A bought 160 mm three-jaw chuck has to sit true on the spindle of a dividing head. Your part joins them. 400 a year.

Datum: the spindle's front face, 100 mm in diameter. From it stands a short taper, 53.975 mm at the face, narrowing 1 mm in diameter for every 4 mm, and 11 mm long. Three M10 threads lie on a 75 mm circle in that face, and run right through the 22 mm thick collar behind it.

The chuck has a plain recess, 130 mm in diameter and 5 mm deep, and three M8 threads, 18 mm deep, on a 142 mm circle. They open to the rear. A 142 mm dial stands 22 mm behind the spindle face, so there is little room for screws and key.

It carries 60 Nm of torque and 1300 N of work, centred 147 mm ahead of the face. Coolant runs over it.

Centring decides this part, so taper bore and chuck spigot have to run true to each other. Cast iron bar turns cleanly to both fits, and needs no pattern for so plain a disc.

The body is 160 mm in diameter, like the chuck, and 14 mm thick. A 129.98 mm spigot stands 4 mm high and stops 1 mm short of the recess floor, so the chuck seats on the flat rim. The bore matches the spindle's taper from its large end.

The M10 heads sink 10.5 mm from the front, to lie below the spigot's face, and 7.5 mm of iron stays under them. The load's moment is 1300 N x 0.147 m = 191 Nm. Even on one screw, levered over the spindle face's edge, that is 191 / 0.0875 = 2.2 kN.

The M8 x 20 chuck screws are 28 mm long with their heads and would not enter a 22 mm gap. Notches 9 mm deep, open at the rim, let them in and hide the heads.

The model, in FreeCAD:

```python
"""Chuck flange. z runs forward along the spindle's axis; the spindle's front face lies at z = 153."""

import math
import FreeCAD as App
import Part
from FreeCAD import Vector

SLIP = 0.02  # play of a located fit
EDGE = 0.5  # chamfer of the free corners
UP = Vector(0, 0, 1)
DOWN = Vector(0, 0, -1)


def polar(r, angle, z):
    return Vector(r * math.cos(math.radians(angle)), r * math.sin(math.radians(angle)), z)


def circle_of(n, r, z, start=0):
    return [polar(r, start + 360 * k / n, z) for k in range(n)]


SPINDLE_FACE = 153
CHUCK_BACK = 167
SHORT_TAPER = 53.975
SHORT_SLOPE = 1 / 4
NOSE_SCREW_R = 37.5
CHUCK_D = 160
RECESS_D = 130
CHUCK_SCREW_R = 71
FLANGE_END, NOTCH_W, NOTCH_DEPTH = CHUCK_BACK + 4, 17, 9

# Outlines as (diameter, z)
FLANGE = [
    (CHUCK_D - 2 * EDGE, SPINDLE_FACE),
    (CHUCK_D, SPINDLE_FACE + EDGE),
    (CHUCK_D, CHUCK_BACK - EDGE),
    (CHUCK_D - 2 * EDGE, CHUCK_BACK),
    (RECESS_D - SLIP, CHUCK_BACK),
    (RECESS_D - SLIP, FLANGE_END - EDGE),
    (RECESS_D - SLIP - 2 * EDGE, FLANGE_END),
]
FLANGE_BORE = [(SHORT_TAPER, SPINDLE_FACE), (SHORT_TAPER - SHORT_SLOPE * (FLANGE_END - SPINDLE_FACE), FLANGE_END)]
FLANGE_HOLES = circle_of(3, NOSE_SCREW_R, FLANGE_END, 30)
CHUCK_HOLES = circle_of(3, CHUCK_SCREW_R, SPINDLE_FACE + NOTCH_DEPTH, 90)  # their screws take a short-arm key


def turned(outside, inside):
    """Revolves outlines (diameter, z) about z."""
    points = [Vector(d / 2, 0, z) for d, z in [*outside, *inside[::-1], outside[0]]]
    return Part.Face(Part.makePolygon(points)).revolve(Vector(0, 0, 0), UP, 360)


def notch(angle):
    """Slot with a round inner end about the chuck screw, open at the rim."""
    r, end = NOTCH_W / 2, CHUCK_SCREW_R + 20
    a = Vector(end, -r, SPINDLE_FACE)
    b = Vector(CHUCK_SCREW_R, -r, SPINDLE_FACE)
    middle = Vector(CHUCK_SCREW_R - r, 0, SPINDLE_FACE)
    c = Vector(CHUCK_SCREW_R, r, SPINDLE_FACE)
    d = Vector(end, r, SPINDLE_FACE)
    outline = Part.Wire([
        Part.LineSegment(a, b).toShape(),
        Part.Arc(b, middle, c).toShape(),
        Part.LineSegment(c, d).toShape(),
        Part.LineSegment(d, a).toShape(),
    ])
    return Part.Face(outline).extrude(UP * NOTCH_DEPTH).rotated(Vector(0, 0, 0), UP, angle)


flange = turned(FLANGE, FLANGE_BORE)
for angle in (90, 210, 330):
    flange = flange.cut(notch(angle))
for place in FLANGE_HOLES:
    flange = flange.cut(Part.makeCylinder(11 / 2, 19, place, DOWN))
    flange = flange.cut(Part.makeCylinder(17.5 / 2, 10.5, place, DOWN))
for place in CHUCK_HOLES:
    flange = flange.cut(Part.makeCylinder(9 / 2, 10, place, UP))

result = flange
Part.show(result)
```
